- Closes the button-cell well under a small cat toy. Must open only with a tool, and its screw must stay with it.
- Pull test: 72 N straight down at x 30.1, for 10 seconds.
- Sizes in mm; x from the toy's nose, y from its centre line, z from the floor.
- Housing: 9.4 wide, well open below z 4.8 from x 24.15; end wall's outside at x 37.15, notched 3.9 wide up to z 6.9.
- Sill ahead of the well: top z 2.3, underside z 1.2, free from x 22.85 to 24.15 except for a post 2 wide on the centre line.
- Cell: 11.6 across, on edge, lowest point z 2.35 at x 30.1.
- Screw at x 37.65: thread 1.7 × 3.5 at the tip, neck 1.2 × 4.5, head 3.2 × 1.2. It bites into a boss whose underside is at z 6.9.
- Nothing may hang below z 1.2.
- Wiped with a damp cloth. 500,000 a year.

With a screw at one end only, the other end needs a hold of its own. Two tongues, 2.2 wide and 1.5 thick, slide 1.2 mm over the sill on either side of the post. They carry 72 × 7.55 / 14.1 = 39 N, or 16 MPa at their roots, and the screw takes 33 N.

Between these supports the lid is a tray with 1.1 mm walls, moulded in ABS. Its raised sides give the stiffness that a flat plate of this thickness lacks. Even so, a pull at one point puts about 40 MPa on the rim, close to the yield of ABS, so this needs a test.

The floor steps up at 45° from x 34.3, and the screw's head ends level with the underside at z 1.2. The thread is driven once through a collar of 1.4 bore, 0.9 deep, and then the neck turns freely in it. Above, a sleeve of 1.9 bore takes in the whole thread when the screw is undone.

CAD program (CadQuery, mm):

```python
"""Battery lid."""

import math
import cadquery as cq

WALL = 1.1  # of the box and the lid
RIB_DRAFT = 0.5
PLAY = 0.1  # on each side of a moulded fit
EDGE_Z = 9.1  # the walls' plan is drawn here, and their draft runs down from it
CELL_X = 30.1
POCKET_D = 11.9
BOX_W, WELL_R = 9.4, 1.5
WELL_X0, WELL_X1 = CELL_X - POCKET_D / 2, CELL_X + POCKET_D / 2
KEEL_Z, KEEL_CHAMFER = 1.2, 0.3  # underside of the lid and of the sill
SILL_Z = KEEL_Z + WALL
MOUTH_Z = 4.8  # the well ends here: with the lid off, 2.4 of the cell stands out to be pinched
STOP_W = 2
LID_X, LID_Z = WELL_X0 + PLAY, MOUTH_Z - PLAY / 2  # its front and its rim
TONGUE_W, TONGUE_L, TONGUE_T, TONGUE_LEAD = 2.2, 1.3, 1.5, 0.2
TONGUE_Y, TONGUE_Z = STOP_W / 2 + 2 * PLAY, SILL_Z + PLAY
GUSSET_TOP, GUSSET_L = 0.4, 2.4  # behind the tongues
RAMP_X = 34.3  # the lid steps up here, so that the screw's head ends level with it
SCREW_HEAD_H = 1.2
NECK_L = 4.5
SCREW_X, EAR_Z = WELL_X1 + 1.6, KEEL_Z + SCREW_HEAD_H
COLLAR_D, COLLAR_T = 1.4, 0.9
SLEEVE_D, SLEEVE_BORE = 3.7, 1.9
BOSS_Z0 = EAR_Z + NECK_L
PILOT_MOUTH_D = 1.7
FAR = 30  # reaches through everything


def tan(angle):
    return math.tan(math.radians(angle))


def across(points):
    """A side view (x, z), carried right across the toy."""
    return cq.Workplane("XZ").polyline(points).close().extrude(FAR, both=True)


def walls(start, inset=0):
    """The block within the box's two long walls and its end wall, from x = start, narrowing downwards."""
    end = WELL_X1 + WALL - inset
    plan = (
        cq.Sketch()
        .push([((start + end) / 2, 0)])
        .rect(end - start, BOX_W - 2 * inset)
        .reset()
        .vertices(">X")
        .fillet(WELL_R - inset)
    )
    return cq.Workplane("XY", origin=(0, 0, EDGE_Z)).placeSketch(plan).extrude(-EDGE_Z, taper=RIB_DRAFT)


def sleeve(z):
    """Round about the lid's screw, and from there straight to the well; from the lid's rim to z."""
    r = SLEEVE_D / 2
    return (
        cq.Workplane("XY", origin=(0, 0, LID_Z))
        .moveTo(WELL_X1, -r)
        .lineTo(SCREW_X, -r)
        .threePointArc((SCREW_X + r, 0), (SCREW_X, r))
        .lineTo(WELL_X1, r)
        .close()
        .extrude(z - LID_Z, taper=RIB_DRAFT)
    )


def lid_line(inset=0):
    """The side view of the lid's underside from its ramp to the tail, or the same so far above it."""
    knee = RAMP_X - inset * tan(45 / 2)
    return [(knee, KEEL_Z + inset), (knee + EAR_Z - KEEL_Z, EAR_Z + inset), (2 * FAR, EAR_Z + inset)]


def lid_hollow():
    """The room inside the lid and over its tongues. The gusset passes under the cell as the lid slides back."""
    top = TONGUE_Z + TONGUE_T
    side = [
        (0, LID_Z),
        (0, top),
        (LID_X + GUSSET_TOP, top),
        (LID_X + GUSSET_L, SILL_Z),
        *lid_line(WALL),
        (2 * FAR, LID_Z),
    ]
    return (
        walls(LID_X - 2 * TONGUE_L, WALL)
        .intersect(across(side))
        .edges("|Y")
        .filter(lambda e: e.Center().z < top - PLAY and e.Center().x < WELL_X1 - WALL / 2)
        .fillet(WALL / 2)
    )


tip, top = LID_X - TONGUE_L, TONGUE_Z + TONGUE_T

# Tray, flush with the box's walls
lid = (
    walls(LID_X - PLAY / 2)
    .intersect(across([(0, KEEL_Z), *lid_line(), (2 * FAR, LID_Z), (0, LID_Z)]))
    .faces("<Z")
    .edges("|X")
    .chamfer(KEEL_CHAMFER)
    .cut(lid_hollow())
)

# Tongues
tongue = (
    cq.Workplane("XZ", origin=(0, -TONGUE_Y, 0))
    .polyline(
        [
            (LID_X + GUSSET_TOP, TONGUE_Z),
            (LID_X + GUSSET_TOP, top),
            (tip, top),
            (tip, TONGUE_Z + TONGUE_LEAD),
            (tip + TONGUE_LEAD, TONGUE_Z),
        ]
    )
    .close()
    .extrude(TONGUE_W)
)
lid = lid.union(tongue).union(tongue.mirror("XZ"))

# Sleeve for the screw, with the collar that keeps it
lid = (
    lid.union(sleeve(EAR_Z))
    .union(sleeve(BOSS_Z0))
    .copyWorkplane(cq.Workplane("XY", origin=(SCREW_X, 0, BOSS_Z0)))
    .hole(SLEEVE_BORE, NECK_L - COLLAR_T)
    .copyWorkplane(cq.Workplane(cq.Plane((SCREW_X, 0, EAR_Z), (1, 0, 0), (0, 0, -1))))
    .cskHole(COLLAR_D, PILOT_MOUTH_D, 90, NECK_L)
)

result = lid
```
